- Job: close the roof of a sealed sewer robot over a 512 Hz locating coil, whose magnetic field must reach the street.
- Datum: centre of the flat seat in the aluminium cover; x across, y along the robot, z up.
- The seat lies in a channel 25 mm long in y, open at both sides.
- The neighbouring roof is flat at z = 6.2 out to x = ±17, then falls at 30 degrees to z = 1.0 at x = ±26. Stay flush: ropes and debris slide over it.
- Coil: centred on z = 0, lying along y. Bobbin 9 mm square and 14 long on a rod 5 mm thick and 18 long.
- A 1 mm sealing cord in the seat runs round the coil; its centreline is a rounded rectangle of 12.8 x 21.8.
- M3 threads at x = ±13, y = ±8.
- 1 bar from inside in air, 1 bar of water from outside.
- 120 a year.

The field has to get out. At 512 Hz it would still pass a thin aluminium lid, but weakened by eddy currents. Acetal lets it through, takes up little water and mills cleanly; 120 pieces don't pay for a mould.

The block is 24.8 mm long, leaving 0.1 mm at each end of the channel. It follows the roof: 52 mm wide at the seat, 34 mm on top, 6.2 mm high. Half the coil stands above the seat, so the underside has a pocket of 10 x 19 mm, 4.7 mm deep. That leaves 0.2 mm over the bobbin and 0.5 mm at each end of the rod.

A 1.5 mm skin remains. At 1 bar across the 10 mm width it bends at about 0.1 × 10² / (2 × 1.5²) = 2 MPa, which is little for acetal. The underside round the pocket stays flat to press the cord.

Four countersunk M3 holes keep the heads flush. Gas lifts the window with only some 28 N, or 7 N a screw.

CAD program (CadQuery, mm):

```python
"""Sonde window."""

import math
import cadquery as cq

CLEAR = {1.6: 2, 2: 2.4, 3: 3.4, 4: 4.5, 5: 5.5}
SIDE_SLANT = 30
RIDGE_X = 26
ROOF_X = 17
ROOF = 47.5
SLANT = math.tan(math.radians(SIDE_SLANT))
EAVES = ROOF - (RIDGE_X - ROOF_X) * SLANT
WINDOW_LONG = 25
WINDOW_SEAT = 41.3
WINDOW_SCREWS = [(s * 13, e * 8) for s in (1, -1) for e in (1, -1)]
SONDE_COIL = (9, 14)
SONDE_ROOM = (10, 19, 3.2)


def countersunk(body, points, d):
    """For ISO 10642."""
    return body.faces(">Z").workplane(origin=(0, 0, 0)).pushPoints(points).cskHole(CLEAR[d], 2 * 1.12 * d, 90)


def sonde_room(depth):
    wide, long, r = SONDE_ROOM
    return cq.Workplane("XY").rect(wide, long).extrude(depth).edges("|Z").fillet(r)


high = ROOF - WINDOW_SEAT
plate = (
    cq.Workplane("XZ")
    .moveTo(RIDGE_X, 0)
    .lineTo(RIDGE_X, EAVES - WINDOW_SEAT)
    .lineTo(ROOF_X, high)
    .lineTo(-ROOF_X, high)
    .lineTo(-RIDGE_X, EAVES - WINDOW_SEAT)
    .lineTo(-RIDGE_X, 0)
    .close()
    .extrude(WINDOW_LONG / 2 - 0.1, both=True)
)
plate = countersunk(plate, WINDOW_SCREWS, 3)
plate = plate.cut(sonde_room(SONDE_COIL[0] / 2 + 0.2))

result = plate
```
